- Closes a service opening in the underside of an outdoor delivery robot. Behind it lie the motor plugs.
- Datum: centre of the opening, on the flat underside. The opening is 105 x 92 mm.
- A foam gasket, 8 mm wide and 1.6 mm thick, is stuck round the opening, starting 2 mm outside its edge.
- Four M5 threads lie behind the underside at ±72.5 mm lengthwise and ±64 mm across. A washer, 15 mm across and 1.2 mm thick, lies on the underside at each and sets the gasket's squeeze.
- Everything, screw heads included, must stay within 10 mm below the underside.
- Meets splashes, grit and the odd stone.
- Comes off whenever a drive wheel is changed.
- 300 a year.

The cover has to press a soft gasket evenly and survive being taken off. A flat plate does it, because the washers already stop it at 1.2 mm and so squeeze the 1.6 mm foam by a quarter. I cut it by laser from 2 mm aluminium 5052, which resists wet and road salt well and needs no tool. Tumbling takes the edges off for the fitter's hands, and powder coating protects the face.

It measures 169 x 152 mm. That puts 12 mm of plate outside each screw centre, and the corners have the same 12 mm radius, so they run round the screws. The plate reaches 20 mm or more past the gasket on every side. The holes are 5.5 mm, enough for M5 screws in four separate threads. With button heads of 2.75 mm the whole hangs 6 mm below the underside, inside the 10 allowed.

CAD program (CadQuery, mm):

```python
"""Belly cover. Four screws open the way to the motor plugs, so that a drive wheel comes out by itself.
The opening's centre is at x = -207.5, y = 0. z points up from the plate's lower face, which lies 3.2 below the underside."""

import cadquery as cq

CLEAR = {3: 3.4, 4: 4.5, 5: 5.5, 6: 6.6, 8: 8.4, 10: 10.5}


def pairs(*spots):
    """Each spot on the left and on the right."""
    return [(x, side * y) for x, y in spots for side in (-1, 1)]


FLOOR_SCREWS = pairs((-280, 64), (-135, 64))
BELLY_COVER = (-292, -123, -76, 76, 12)
BELLY_T = 2


def window(u0, u1, v0, v1, r, t):
    return (
        cq.Workplane("XY")
        .center((u0 + u1) / 2, (v0 + v1) / 2)
        .rect(u1 - u0, v1 - v0)
        .extrude(t)
        .edges("|Z")
        .fillet(r)
    )


cover = window(*BELLY_COVER, BELLY_T).cut(
    cq.Workplane("XY").pushPoints(FLOOR_SCREWS).circle(CLEAR[5] / 2).extrude(BELLY_T)
)

result = cover
```
